A thumb-operated slide locks the closed lever on a drive tray. Datum: left edge of its window in the bezel, at half height, on the bezel's front face; x right, y back, in mm.
- Window: 14.7 wide, 7 high, open to the rear as far as y 12.6. Its upper and lower walls are slotted from y 4.15 back, over x 2.5 to 12.2. Its left wall has a slot through to the lever, 3.4 high at half height, from y 1.95 back.
- Lever: a hook ends at x -2.6 with its front face at y 4.4, and must be held from moving forward. A notch ahead of it, 4.6 high, takes whatever holds it. On closing, the hook comes from the front and must push the slide aside by itself.
- A spring 3.5 across lies at y 4.3 against the window's right edge: 2.5 N at 13.1 long, 0.7 N/mm.
- Travel about 2.3; thumb grip at most 5 ahead of the face.
- V-0 plastic, easy to spot.

The hook has to be held, released and passed again, all by one small slide. I mould it in PC-ABS V0, in maroon so that the user finds it.

The body is 12.35 mm wide, which leaves 2.35 mm of travel in the window. A nose 3 mm high reaches left and overlaps the hook by 1.3 mm, so the hook comes free with about 1 mm of travel to spare, at 2.5 + 0.7 x 1.3 = 3.4 N. The nose's front is a 30° ramp, and the closing hook pushes the slide aside on it.

The spring sits in a socket open to the right, in line with the nose's holding face. Its push then runs straight along the slide and doesn't cock it.

Lugs 7 mm wide, above and below, ride in the window's slots and keep the slide from coming out forward. The thumb rib leans to the right and stands 3.7 mm ahead of the face. The back is cored out to keep the walls even.

The part in CadQuery (millimetres):

```python
"""Catch. About its left face, in the plane where its nose holds the lever."""

from math import radians, tan
import cadquery as cq

FACE_Y = 0.4
FRONT_H = 9.4
WINDOW_X = (65.6, 80.3)
WALL, DRAFT = 1.2, 0.6
INNER_H = FRONT_H - 2 * WALL
BEZEL_BACK = 13
LEVER_X = (9, 63)
PIVOT_Y = 4.8
HOOK_DEPTH = 1.3
NOSE_H = 3
NOSE_T = 2.1
LAND = 0.5
RAMP = tan(radians(30))  # slope of the hook's and the nose's ramps to the way the lever shuts
CATCH_W = 12.35
CATCH_H = INNER_H - 0.25
THUMB_T = 2.9
CATCH_Y, CATCH_SEAT, CATCH_LUG = PIVOT_Y - 0.1, 1.6, 7
CATCH_FACE, CATCH_BACK = FACE_Y + 0.3 - CATCH_Y, BEZEL_BACK - 0.15 - CATCH_Y
CATCH_FLANK = [(CATCH_W - 0.15, CATCH_BACK), (CATCH_W, CATCH_FACE - 0.5), (CATCH_W + 1.8, CATCH_FACE - 4)]  # its right side, up to the rib's tip
COIL_D = 3.5


def patch(width, height, r):
    """A rectangle with corners of radius r."""
    return cq.Sketch().rect(width, height).vertices().fillet(r)


def catch_pocket():
    """Core-out, open to the catch's back"""
    floor = COIL_D / 2 + 0.2 + WALL
    left, right = WALL + 0.2, CATCH_W - WALL - 0.3
    return (
        cq.Workplane("ZX", origin=((left + right) / 2, floor, 0))
        .placeSketch(patch(CATCH_H - 2 * WALL - 0.4, right - left, 0.5))
        .extrude(CATCH_BACK - floor, taper=-DRAFT)
    )


def catch_socket():
    """Socket for the spring, open to the catch's right side and in line with its nose"""
    return (
        cq.Workplane("YZ", origin=(CATCH_SEAT, 0, 0))
        .placeSketch(patch(COIL_D + 0.2, COIL_D + 0.2, 0.8))
        .extrude(CATCH_W, taper=-DRAFT)
    )


_, root, crest = CATCH_FLANK
rib, tip = [(root[0] - THUMB_T - 0.2, CATCH_FACE), (crest[0] - THUMB_T, crest[1])], LEVER_X[1] - HOOK_DEPTH - WINDOW_X[0]

# Slide with a leaning thumb rib, drafted both ways
catch = (
    cq.Workplane("XY")
    .polyline([(0.05, CATCH_FACE), *rib, *CATCH_FLANK[::-1], (0.1, CATCH_BACK), (0, 0)])
    .close()
    .extrude(FRONT_H, both=True)
)
for corner, r in zip(rib, (1, 0.4)):
    catch = catch.edges(cq.selectors.NearestToPointSelector((*corner, 0))).fillet(r)
side = [(crest[1], CATCH_H / 2 - 0.2), (0, CATCH_H / 2), (CATCH_BACK, CATCH_H / 2 - 0.1)]
catch = catch.intersect(
    cq.Workplane("YZ")
    .polyline([*side, *((y, -z) for y, z in side[::-1])])
    .close()
    .extrude(2 * CATCH_W)
)

# Nose with a ramp, and lugs that keep it behind the window
nose = (
    cq.Workplane("XY")
    .polyline([(1, 0), (tip, 0), (tip, -LAND), (tip + (NOSE_T - LAND) * RAMP, -NOSE_T), (1, -NOSE_T)])
    .close()
    .extrude(NOSE_H / 2, both=True)
)
lugs = cq.Workplane("XY").box(CATCH_LUG, 3, FRONT_H - 0.2).translate((CATCH_W / 2, 1.5, 0))

result = catch.union(nose).union(lugs).cut(catch_pocket()).cut(catch_socket())
```
